This is the hand grip and cord anchor of a mains plug. It closes the back of a rigid shroud and insulates the wiring.

Datum: the plug's mating face, z = 0, on its centre line; earth is toward +y.
- Shroud: its cup ends at z = 19, 28.5 x 20.5 mm. A skirt 21.6 mm wide, from y = -6.9 to 5.6, runs on to z = 38. It is open toward +y and has a 5 x 3 mm window in each side at z = 23.
- Bare pin ends and wire reach z = 26.6; three insulated 2.4 mm cores run on from there.
- The cord's PVC sheath, 7 mm across, starts at z = 39.
- A 60 N pull on the cord must reach the shroud without loading the wire joints.
- The cord may hang at 90° right behind the body.
- Bare fingers push and pull it.
- At most 32 x 24 mm across, ending before z = 75.
- Dry rooms, 40 °C; 500,000 a year.

Flexible PVC moulded over the wired shroud seals, grips and anchors in one shot, because it fuses to the PVC sheath.

It fills the skirt through the open side and keys into both windows, where 60 N gives 2.1 MPa of shear. About 9 mm of sheath is held all round before the first slot.

A collar of 29 x 20.5 mm meets the back of the cup. The grip behind it is 24.4 x 16.4 mm, which leaves about 1.4 mm over the skirt's sides. Three ribs, 0.3 mm high, cross each broad face for the fingers.

The tail tapers from 14.6 to 13.5 mm and ends at z = 64. Four slots enter from alternate sides at 4 mm pitch, each 0.5 mm past the axis, so the tail bends with the cord instead of kinking it at one edge.

The sides lean 1.5° from the mid plane, where the mould parts, and the slots widen outward for the same reason.

The model, in FreeCAD:

```python
"""Plug body."""

import FreeCAD as App
import Part
from FreeCAD import Vector
from math import atan2, cos, radians, sin, tan

POLE_PITCH, EARTH_OFFSET = 14, 4
POLES = [(-POLE_PITCH / 2, -EARTH_OFFSET / 2), (0, EARTH_OFFSET / 2), (POLE_PITCH / 2, -EARTH_OFFSET / 2)]
EARTH = 1  # its place among the poles
DRAFT, BODY_DRAFT, EDGE_R = 0.6, 1.5, 0.8
CORD_D = 7
CORE_D, LAY_R, LAY_ANGLES = 2.4, 1.5, (210, 90, 330)
WIRE_D = 1.05
BARE_L, BARE_GAP = 4, 0.4  # conductor in a terminal; what is seen of it behind a pin
SHEATH_Z = 39  # where the sheath begins
PLUG_SLACK = (0, 3.6)
SHROUD_H, SHROUD_L = 20.5, 19
SKIRT_W, SKIRT_H, SKIRT_Y, SKIRT_END, SKIRT_WALL, SKIRT_R = 21.6, 12.5, -6.9, 38, 1.3, 2.5
WINDOW_H, WINDOW_L, WINDOW_Y, WINDOW_Z = 5, 3, -1, 23
SEAT_Z, BARRIER_T, BARRIER_END = 21, 1.4, 30
TUBE_D, TUBE_BORE, BELL_D, BELL_L, PIN_END = 2.5, 1.5, 2, 0.4, 26.2
HEX_AF, HEX_Z, HEX_L = 2.15, 22.6, 2.8  # the crimp closes the tube's 3.14 mm2 of brass on 0.87 mm2 of copper
COLLAR_W, COLLAR_R, COLLAR_END, COLLAR_EDGE_R = 29, 4, 26, 1.5
PLUG_GRIP_W, PLUG_GRIP_H, PLUG_GRIP_R, PLUG_GRIP_END = 24.4, 16.4, 2, 41.5
PLUG_RIB_Z, PLUG_RIB_PITCH, PLUG_RIBS, PLUG_RIB_L, PLUG_RIB_W = 30, 4, 3, 14, 0.9
PLUG_TAIL_D, PLUG_TIP_D, PLUG_L = 14.6, 13.5, 64
PLUG_SLOT_Z, PLUG_SLOTS, PLUG_SLOT_REACH = 49, 4, 0.5
SLOT_PITCH, SLOT_W, SLOT_DRAFT, RIB_H = 4, 1, 4.2, 0.3

ORIGIN = Vector(0, 0, 0)
X, Y, Z = Vector(1, 0, 0), Vector(0, 1, 0), Vector(0, 0, 1)
ALONG_Y = App.Rotation(Z, X, Y)  # blocks that rise along y, with their width along z


def rounded(w, h, radii, length, draft, at, turn=App.Rotation()):
    """A drafted block on a rectangle with round corners, given anticlockwise from the +x +y one."""
    sides = [X, Y, X * -1, Y * -1]
    sections = []
    for z in (0, length):
        inset = z * tan(radians(draft))
        corners = []
        for k, r in enumerate(radii):
            r = r - inset if r else 0  # a sharp corner stays sharp
            out = sides[k] + sides[(k + 1) % 4]
            corners.append((Vector(out.x * (w / 2 - inset - r), out.y * (h / 2 - inset - r), z), r))
        edges = []
        for k, (centre, r) in enumerate(corners):
            side = sides[(k + 1) % 4]
            next_centre, next_r = corners[(k + 1) % 4]
            if r:
                edges.append(Part.makeCircle(r, centre, Z, 90 * k, 90 * k + 90))
            edges.append(Part.makeLine(centre + side * r, next_centre + side * next_r))
        sections.append(Part.Wire(edges))
    block = Part.makeLoft(sections, True, True)
    block.Placement = App.Placement(at, turn)
    return block


def slot(l, w, length, draft, at, turn):
    """A drafted block on a slot that lies along x."""
    x = (l - w) / 2
    sections = []
    for z in (0, length):
        r = w / 2 - z * tan(radians(draft))
        sections.append(Part.Wire([
            Part.makeLine(Vector(-x, -r, z), Vector(x, -r, z)),
            Part.makeCircle(r, Vector(x, 0, z), Z, -90, 90),
            Part.makeLine(Vector(x, r, z), Vector(-x, r, z)),
            Part.makeCircle(r, Vector(-x, 0, z), Z, 90, 270),
        ]))
    block = Part.makeLoft(sections, True, True)
    block.Placement = App.Placement(at, turn)
    return block


def tail(z0, z1, d0, d1, first, count, reach, side):
    """The bend relief: a cone with slots that enter from the two sides in turn."""
    relief = Part.makeCone(d0 / 2, d1 / 2, z1 - z0, Vector(0, 0, z0))
    tip = max(relief.Edges, key=lambda e: e.CenterOfMass.z)
    relief = relief.makeFillet(EDGE_R, [tip])
    slots = []
    for k in range(count):
        at = Vector(side * (-1) ** k * (d0 / 2 - reach), 0, first + k * SLOT_PITCH)
        for angle in (90, -90):
            slots.append(slot(d0, SLOT_W, d0, -SLOT_DRAFT, at, App.Rotation(X, angle)))
    return relief.cut(slots)


def lay(k):
    """Where the core of pole k lies in the sheath."""
    return LAY_R * cos(radians(LAY_ANGLES[k])), LAY_R * sin(radians(LAY_ANGLES[k]))


def plug_core(k):
    """A core from its pole into the sheath and on to the end of the tail."""
    start = Vector(*POLES[k], PIN_END + BARE_GAP)
    knees = [start, Vector(*lay(k), SHEATH_Z)]
    if k == EARTH:
        knees = [knees[0], (knees[0] + knees[1]) * 0.5 + Vector(*PLUG_SLACK, 0), knees[1]]
    edges = []
    for a, b in zip(knees, knees[1:]):
        # two equal arcs, upright at both knees
        half = (b - a) * 0.5
        middle = a + half
        aside = Vector(half.x, half.y, 0)
        lean = atan2(aside.Length, half.z)
        aside.normalize()
        through = a + (Z + aside * tan(lean / 2)) * (half.Length / 2)
        edges.append(Part.Arc(a, through, middle).toShape())
        edges.append(Part.Arc(middle, a + b - through, b).toShape())
    edges.append(Part.makeLine(knees[-1], Vector(*lay(k), PLUG_L)))
    path = Part.Wire(edges)
    core = path.makePipeShell([Part.Wire([Part.makeCircle(CORE_D / 2, start)])], True, False)
    # the end that is crimped
    bare_l = BARE_L + BARE_GAP
    bare = Part.makeCylinder(WIRE_D / 2, bare_l, start - Vector(0, 0, bare_l))
    return core.fuse(bare)


def cord_end():
    """The stripped end of the cable as it lies in a mould."""
    cord = Part.makeCylinder(CORD_D / 2, PLUG_L - SHEATH_Z + 20, Vector(0, 0, SHEATH_Z))
    for k in range(3):
        cord = cord.fuse(plug_core(k))
    return cord


def window(reach, side):
    """A window in the skirt's side, which lets the PVC in at the floor and keys it"""
    at = Vector(side * (SKIRT_W / 2 - SKIRT_WALL), WINDOW_Y, WINDOW_Z)
    outward = App.Rotation(Y * side, Z, X * side)
    return rounded(WINDOW_H, WINDOW_L, [EDGE_R] * 4, reach, -DRAFT, at, outward)


def make_skirt():
    """The part of the shroud that lies in the plug body."""
    middle = SKIRT_Y + SKIRT_H / 2
    skirt = rounded(SKIRT_W, SKIRT_H, [0, 0, SKIRT_R, SKIRT_R], SKIRT_END - SHROUD_L, DRAFT,
                    Vector(0, middle, SHROUD_L))
    # it is open along the earth side, for the fork that presses the pins home and for the air
    room = rounded(SKIRT_W - 2 * SKIRT_WALL, 2 * SKIRT_H, [SKIRT_R - SKIRT_WALL] * 4, SKIRT_END - SEAT_Z, -DRAFT,
                   Vector(0, SKIRT_Y + SKIRT_WALL + SKIRT_H, SEAT_Z))
    # barriers between the poles
    barriers = [
        rounded(BARRIER_T, SKIRT_H - SKIRT_WALL / 2, [0] * 4, BARRIER_END - SEAT_Z, DRAFT,
                Vector(s * POLE_PITCH / 4, middle, SEAT_Z))
        for s in (-1, 1)
    ]
    return skirt.cut(room).cut(window(SKIRT_W, 1)).cut(window(SKIRT_W, -1)).fuse(barriers)


def make_pin():
    """A pin's crimp tube: a hexagon die has closed it on the conductor."""
    hex_end = HEX_Z + HEX_L
    tube = Part.makeCylinder(TUBE_D / 2, HEX_Z - SEAT_Z, Vector(0, 0, SEAT_Z))
    hex_r = HEX_AF / cos(radians(30)) / 2
    corners = [Vector(hex_r * cos(radians(60 * k)), hex_r * sin(radians(60 * k)), HEX_Z) for k in range(6)]
    crimp = Part.Face(Part.makePolygon(corners + corners[:1])).extrude(Vector(0, 0, HEX_L))
    profile = [
        Vector(TUBE_BORE / 2, 0, hex_end),
        Vector(TUBE_D / 2, 0, hex_end),
        Vector(TUBE_D / 2, 0, PIN_END),
        Vector(BELL_D / 2, 0, PIN_END),
        Vector(TUBE_BORE / 2, 0, PIN_END - BELL_L),
    ]
    mouth = Part.Face(Part.makePolygon(profile + profile[:1])).revolve(ORIGIN, Z, 360)
    return tube.fuse(crimp).fuse(mouth)


def plug_form():
    """The outside of the plug body."""
    collar = rounded(COLLAR_END, COLLAR_W, [0] * 4, SHROUD_H / 2, BODY_DRAFT,
                     Vector(0, 0, COLLAR_END / 2), ALONG_Y)
    top = max(collar.Faces, key=lambda f: f.CenterOfMass.y)
    collar = collar.makeFillet(COLLAR_R, [e for e in top.Edges if abs(e.CenterOfMass.x) > 1])
    end = max(collar.Faces, key=lambda f: f.CenterOfMass.z)
    collar = collar.makeFillet(COLLAR_EDGE_R, [e for e in end.Edges if e.CenterOfMass.y > 0.01])

    corner_r = PLUG_GRIP_R + 1
    half = rounded(PLUG_GRIP_END, PLUG_GRIP_W, [corner_r, 0, 0, corner_r], PLUG_GRIP_H / 2, BODY_DRAFT,
                   Vector(0, 0, PLUG_GRIP_END / 2), ALONG_Y)
    top = max(half.Faces, key=lambda f: f.CenterOfMass.y)
    half = half.makeFillet(PLUG_GRIP_R, [e for e in top.Edges if e.CenterOfMass.z > 1])

    # low grip ribs
    ribs = [
        slot(PLUG_RIB_L, PLUG_RIB_W + 0.2, 2 * RIB_H, 15,
             Vector(0, PLUG_GRIP_H / 2 - RIB_H, PLUG_RIB_Z + k * PLUG_RIB_PITCH), App.Rotation(X, -90))
        for k in range(PLUG_RIBS)
    ]
    below = Part.makeBox(2 * COLLAR_W, 2 * COLLAR_W, 2 * SHROUD_L, Vector(-COLLAR_W, -COLLAR_W, -SHROUD_L))
    half = half.fuse(collar).fuse(ribs).cut(below)

    relief = tail(PLUG_GRIP_END - PLUG_GRIP_R, PLUG_L, PLUG_TAIL_D, PLUG_TIP_D,
                  PLUG_SLOT_Z, PLUG_SLOTS, PLUG_SLOT_REACH, -1)
    return half.fuse(half.mirror(ORIGIN, Y)).fuse(relief)


def plug_insert():
    """What lies in the plug's mould: shroud, pins and the end of the cable."""
    inside = make_skirt()
    pin = make_pin()
    for x, y in POLES:
        inside = inside.fuse(pin.translated(Vector(x, y, 0)))
    return inside.fuse(cord_end())


body = plug_form().cut(plug_insert())

result = max(body.Solids, key=lambda s: s.Volume).removeSplitter()  # the melt doesn't reach the shut rooms
Part.show(result)
```
